Cooled oil has to leave a brazed plate cooler by a port whose outer part is already in use: there, warmer oil turns from one pass to the next. This fitting reaches through that oil, fetches the cooled oil from deeper in, and hands it to a copper tube.

Datum: the outer face of the cooler's cover, on the port's axis. The cover is 2.28 thick with a 16 hole. Inward, from 27.3 to 31.3, lies a ring with a 10.5 bore, which parts the two oils. Between them the port is 16 wide at its narrowest. Outside, the 9.525 tube ends 10 from the cover.

Oil flow is 6 L/min, at up to 29.6 bar. The cooler is of 316 stainless and goes through a copper-brazing furnace. 2,000 a year.

Two flows share one port, so the fitting is a tube within the port. Its nose is 10.4 mm outside and 32 mm long: it fills the ring's bore over the full 4 mm and ends just beyond it. With 0.05 mm a side the furnace copper can draw in and seal it. A small chamfer leads the tip into the ring.

The nose's 8 mm bore passes 6 L/min at 2 m/s. Round it, in the 16 mm port, 116 mm² are left for the warmer oil, which moves at 0.9 m/s. A thicker wall would narrow the one or the other.

I turn it in one piece from 19 mm bar of 316, so that no joint lies between the two oils except the ring's. A 15.9 mm spigot, 2 mm long, centres it in the cover, and the shoulder seats on the face. Outside, a socket 8 mm deep has its floor at 10 mm, where the copper tube ends.

The part in build123d (millimetres):

```python
"""Long stub. Its nose fetches the cooled oil from the last pass."""

from math import radians, sin, sqrt, tan
from build123d import *

DECK_Z = 95
STRIP_X = 266
PUMP_XY = (-135, -95)
PUMP_R = 88.9
PUMP_T = 4.76
CAP_D = 171.7
FOOT_SEAT = 110
MOUNT_H = 20
OIL_OUTLET_Z = 52
DISCHARGE_Z = 262
SLIP = 0.1  # in sockets and laps that are brazed or welded
BOSS_L = 15
SOCKET = 8
COOLER_BACK = 142
COOLER_PORTS = (72, 243)
PLATE_PAIRS = 10
PLATE_T = 0.46
PRESSING = 2
COOLER_COVER_T = 2.28
COOLER_STUB = 18
STUB_D = 19.05
STUB_HOLE = 16
PASS_TUBE_D = 10.4
HELIUM_CHANNELS = (2, 5, 8)  # the other seven cool the oil
OIL_TURNS = {(2, 0): "Blind ring", (5, 1): "Pass ring"}  # channel, and lower or upper port: the oil runs up two channels, down two and up three
PLATE_PITCH = PRESSING + PLATE_T
COOLER_T = 2 * (COOLER_COVER_T + PLATE_PAIRS * PLATE_PITCH) + PLATE_T
COOLER_X = COOLER_BACK - COOLER_T
OIL_D = 9.525
X, Y, Z = Vector(1, 0, 0), Vector(0, 1, 0), Vector(0, 0, 1)


def at(point, axis=Z, across=None):
    """A place whose z points along axis."""
    return Plane(point, across or (Y if abs(axis.X) > 0.5 else X), axis).location


def rear(spot, x=STRIP_X):
    """A place on the service face: its x runs to the right, its y up and its z outward."""
    return at((x, *spot), X)


def up(height):
    return Pos(0, 0, height)


def sag(crown, hole):
    """How deep a dome sinks into a round hole."""
    return crown - sqrt(crown**2 - hole**2 / 4)


PUMP = Pos(*PUMP_XY, DECK_Z + MOUNT_H + PUMP_T - sag(CAP_D, FOOT_SEAT))
SUMP_PORTS = [at(way * (CAP_D / 2) + Z * OIL_OUTLET_Z, way) for way in (X, -Y)]
DISCHARGE_BOSS, SUMP_BOSS, FILLER_BOSS = (PUMP * port for port in (at((PUMP_R, 0, DISCHARGE_Z), X), *SUMP_PORTS))
COOLER_LOW = SUMP_BOSS.position.Z
COOLER_Y = PUMP_XY[1]
COOLER = rear((COOLER_Y, COOLER_LOW + COOLER_PORTS[1] / 2), COOLER_X)
OIL_HOLES, WATER_HOLES, HELIUM_HOLES = ([(k * COOLER_PORTS[0] / 2, side * COOLER_PORTS[1] / 2) for side in (-1, 1)] for k in (-1, 0, 1))
PLATE_PLACES = [COOLER * up(COOLER_COVER_T + k * PLATE_PITCH) for k in range(2 * PLATE_PAIRS + 1)]
PORT_RINGS = [(OIL_TURNS.get((k, end), "Port ring"), k + 1, plate * Pos(*hole, PLATE_T))  # piece, pair of plates, place
              for k, plate in enumerate(PLATE_PLACES[:-1:2]) for end, hole in enumerate(OIL_HOLES if k in HELIUM_CHANNELS else HELIUM_HOLES)]


def rounded_line(points, radii, closed=False):
    """Lines through the points, with an arc of the given radius at each corner."""
    spans = []
    for k, (b, radius) in enumerate(zip(points, radii)):
        if not radius:
            spans.append((b, None, b))
            continue
        u, v = (points[k - 1] - b).normalized(), (points[(k + 1) % len(points)] - b).normalized()
        half = radians(u.get_angle(v)) / 2
        spans.append((b + u * (radius / tan(half)), b + (u + v).normalized() * (radius / sin(half) - radius), b + v * (radius / tan(half))))
    edges = []
    for span, following in zip(spans, spans[1:] + spans[:closed]):
        if span[1] is not None:
            edges.append(Edge.make_three_point_arc(*span))
        edges.append(Edge.make_line(span[2], following[0]))
    return Wire(edges)


def outline(points):
    """A sketch from its corners, (u, v) or (u, v, radius)."""
    return Face(rounded_line([Vector(*p[:2]) for p in points], [p[2] if len(p) > 2 else 0 for p in points], closed=True))


def turned(profile, mode=Mode.ADD):
    """Revolves corners (diameter, z) or (diameter, z, radius) about z."""
    revolve(Plane.XZ * outline([(p[0] / 2, *p[1:]) for p in profile]), Axis.Z, mode=mode)


def socket(tube, mouth=BOSS_L):
    return [(tube + SLIP, mouth), (tube + SLIP, mouth - SOCKET), (round(tube - 2), mouth - SOCKET)]


def cooler_stub(tube):
    with BuildPart() as stub:
        turned([(STUB_HOLE - SLIP, -2), (STUB_HOLE - SLIP, 0), (STUB_D, 0), (STUB_D, COOLER_STUB), *socket(tube, COOLER_STUB), (round(tube - 2), -2)])
    return stub.part


pair = next(n for piece, n, place in PORT_RINGS if piece == "Pass ring")
stub, bore, tip = cooler_stub(OIL_D), round(OIL_D - 2), -round(COOLER_COVER_T + 2 * pair * PLATE_PITCH)
with BuildPart() as long_stub:
    add(stub)
    turned([(bore, tip), (PASS_TUBE_D - 0.8, tip), (PASS_TUBE_D, tip + 0.7), (PASS_TUBE_D, 0), (bore, 0)])

result = long_stub.part
```
